The middle of our indexing table stands still. I need the hollow column on which the table turns, with at least 35 mm clear for cables. Heights are from the machine bed.

- Housing: Ø80 bore from 13 to 30 mm; below it a Ø122 recess, open to the bed, with eight M6 threads on Ø100 in its roof. The column enters from below.
- Lower taper bearing, 70 × 100 × 20: from 36 to 56 mm, pressed on, over a spacing ring 70.2 × 80, nominally 3 mm thick.
- Upper bearing, same size: 160 to 180 mm. Its inner ring must slide while the preload is set.
- Cap: seats at 177 mm, with a Ø44 spigot 7 mm long and eight M6 screws on Ø54.
- Between the bearings the table leaves Ø74 free.

Dial and presses push down with 8.5 kN. Oil stands round the column to 80 mm. 600 a year.

The load comes down through the lower bearing, and the column hangs from the housing by its foot. I turn it in one piece from C45 bar, with a 40 mm bore, and grind the two bearing seats.

The foot is Ø120 and 12 mm thick. Eight M6 screws share the pull: 8.5 / 8 = 1.1 kN each. Bending at the foot's root is 8,500 × 10 / (π × 80 × 12² / 6) = 14 MPa. The screw heads are sunk, and the foot ends 1 mm above the bed, so only the housing rests there. An O-ring in the Ø80 pilot keeps the oil from running out below.

The lower seat is 0.02 mm over size for a firm press. The upper one is only 0.003 mm over, so its bearing can be drawn along it for preload, and the lower bearing passes over it on the way down. Between them the column is relieved to Ø69, so neither bearing is forced along the full length.

The model, in FreeCAD:

```python
"""Post. The solid's z = 0 is the top of its foot, 13 mm above the machine bed; the heights named below are from the bed."""

import math
import FreeCAD as App
import Part
from FreeCAD import Vector

M5 = 0.02  # over size: seat of a taper roller bearing's cone
J5 = 0.003  # over size: lightly pressed seat of a cone that is drawn along it to set its preload
SLIP = 0.03  # under size: pilot or sliding seat
PITCH = {2.5: 0.45, 3: 0.5, 4: 0.7, 5: 0.8, 6: 1, 8: 1.25, 10: 1.5, 16: 1.5}  # ISO 261; M16 is fine
TAP_DRILL = {2.5: 2.05, 3: 2.5, 4: 3.3, 5: 4.2, 6: 5, 8: 6.8, 10: 8.5, 16: 14.5}
CLEAR = {3: 3.4, 4: 4.5, 5: 5.5, 6: 6.6, 8: 9, 10: 11}  # ISO 273
COUNTERBORE = {3: (6, 3.2), 4: (8, 4.5), 5: (9.5, 5.5), 6: (11, 6.5), 8: (15, 9)}  # across and deep, for ISO 4762 heads
O_DEPTH = 1.5
O_WIDTH = 2.8
RELIEF_R, RELIEF_RAMP = 0.6, 15  # DIN 509 E at a ground shoulder: radius, and angle of the run-out
RELIEF = (2.5, 0.3, RELIEF_R)
TABLE_BEARING = (70, 100, 20)  # ISO 355 32914
CAP_SCREW_CIRCLE = 54
POST_BORE = 40
FOOT_D, FOOT_BOTTOM, FOOT_TOP, FOOT_CIRCLE = 120, 1, 13, 100
POST_PILOT, POST_RING_Z, POST_TOP, CAP_PILOT, CAP_PILOT_END = 80, 22, 177, 44, 170
LOWER_CONE_Z, UPPER_CONE_Z, POST_WAIST, POST_THREAD = 36, 180, 69, (6, 11)
LOWER_CUP_Z, UPPER_CUP_Z = LOWER_CONE_Z + TABLE_BEARING[2], UPPER_CONE_Z - TABLE_BEARING[2]
HEIGHT_RING = (70.2, 80, 3)  # ground to between 2.6 and 3.2, as housing, post, lower bearing and turret measure
POST_SHOULDER = LOWER_CONE_Z - HEIGHT_RING[2]


def spaced(angles):
    """A list of angles, or a count of them evenly spaced from +x."""
    return [360 * k / angles for k in range(angles)] if isinstance(angles, int) else angles


def on_circle(d, angles, z=0, down=False):
    """Places on a hole circle."""
    place = App.Placement(Vector(d / 2, 0, z), App.Rotation(Vector(1, 0, 0), 180 if down else 0))
    return [App.Placement(Vector(0, 0, 0), App.Rotation(Vector(0, 0, 1), a)) * place for a in spaced(angles)]


def between(count):
    """Evenly spaced angles that straddle the x axis."""
    return [360 * (k + 0.5) / count for k in range(count)]


def half_section(*corners, zero=0):
    """Outline of a turned piece: (diameter, station), with a third size for a chamfer or, if negative, a radius.

    Corners with a third size are square.
    """
    points = [Vector(c[0] / 2, 0, c[1] - zero) for c in corners]
    ends, corner_edges = [], []
    for i, c in enumerate(corners):
        p = points[i]
        if len(c) < 3:
            ends.append((p, p))
            corner_edges.append(None)
            continue
        size = abs(c[2])
        before = (points[i - 1] - p).normalize()
        after = (points[(i + 1) % len(points)] - p).normalize()
        start, end = p + before * size, p + after * size
        if c[2] > 0:
            edge = Part.LineSegment(start, end).toShape()
        else:
            middle = p + (before + after) * (size * (1 - math.sqrt(0.5)))
            edge = Part.Arc(start, middle, end).toShape()
        ends.append((start, end))
        corner_edges.append(edge)

    edges = []
    for i, edge in enumerate(corner_edges):
        edges.append(Part.LineSegment(ends[i - 1][1], ends[i][0]).toShape())
        if edge is not None:
            edges.append(edge)
    return Part.Face(Part.Wire(edges))


def turned(section):
    """A half section revolved about the z axis."""
    return section.revolve(Vector(0, 0, 0), Vector(0, 0, 1), 360)


def groove(d, floor, start, width):
    """Corners of a groove, for a half section that runs toward higher stations."""
    return [(d, start), (floor, start), (floor, start + width), (d, start + width)]


def relief(d, shoulder, side, size=RELIEF):
    """Corners of the grinding relief of a seat that lies to this side of its shoulder."""
    width, depth, radius = size
    floor, flat = d - 2 * depth, width - depth / math.tan(math.radians(RELIEF_RAMP))
    return [(floor, shoulder, -radius), (floor, shoulder + side * flat), (d, shoulder + side * width)][::side]


def ring_groove(bore, middle, play=SLIP):
    """O-ring groove in a pilot that slips into this bore."""
    return groove(bore - play, bore - 2 * O_DEPTH, middle - O_WIDTH / 2, O_WIDTH)


def blind_hole(d, depth, drill, drill_depth):
    """A tapped or reamed hole down from z = 0, with its pilot hole and drill point."""
    return turned(half_section((0, 0), (d, 0), (d, -depth), (drill, -depth), (drill, -drill_depth), (0, -drill_depth - 0.18 * drill)))


def cut_at(shape, places, tool):
    return shape.cut([tool.transformed(place.toMatrix()) for place in places])


def tap(shape, places, d, depth):
    return cut_at(shape, places, blind_hole(d, depth, TAP_DRILL[d], depth + 2 * PITCH[d]))


def drill(shape, places, d, depth):
    return cut_at(shape, places, Part.makeCylinder(d / 2, depth, Vector(0, 0, -depth)))


def counterbore(shape, places, screw, depth):
    shape = drill(shape, places, CLEAR[screw], depth)
    return drill(shape, places, *COUNTERBORE[screw])


journal, upper = TABLE_BEARING[0] + M5, TABLE_BEARING[0] + J5
post = turned(half_section(
    (POST_BORE, FOOT_BOTTOM, 1), (FOOT_D, FOOT_BOTTOM, 1), (FOOT_D, FOOT_TOP, 1), (POST_PILOT - SLIP, FOOT_TOP),
    *ring_groove(POST_PILOT, POST_RING_Z), (POST_PILOT - SLIP, POST_SHOULDER, 1), *relief(journal, POST_SHOULDER, 1),
    (journal, LOWER_CUP_Z), (POST_WAIST, LOWER_CUP_Z + 2), (POST_WAIST, UPPER_CUP_Z - 4), (upper, UPPER_CUP_Z - 2),
    (upper, POST_TOP, 1), (CAP_PILOT, POST_TOP, 0.5), (CAP_PILOT, CAP_PILOT_END - 1), (POST_BORE, CAP_PILOT_END - 1), zero=FOOT_TOP))
post = counterbore(post, on_circle(FOOT_CIRCLE, between(8), FOOT_BOTTOM - FOOT_TOP, down=True), 6, FOOT_TOP - FOOT_BOTTOM)
post = tap(post, on_circle(CAP_SCREW_CIRCLE, between(8), POST_TOP - FOOT_TOP), *POST_THREAD)

result = post
Part.show(result)
```
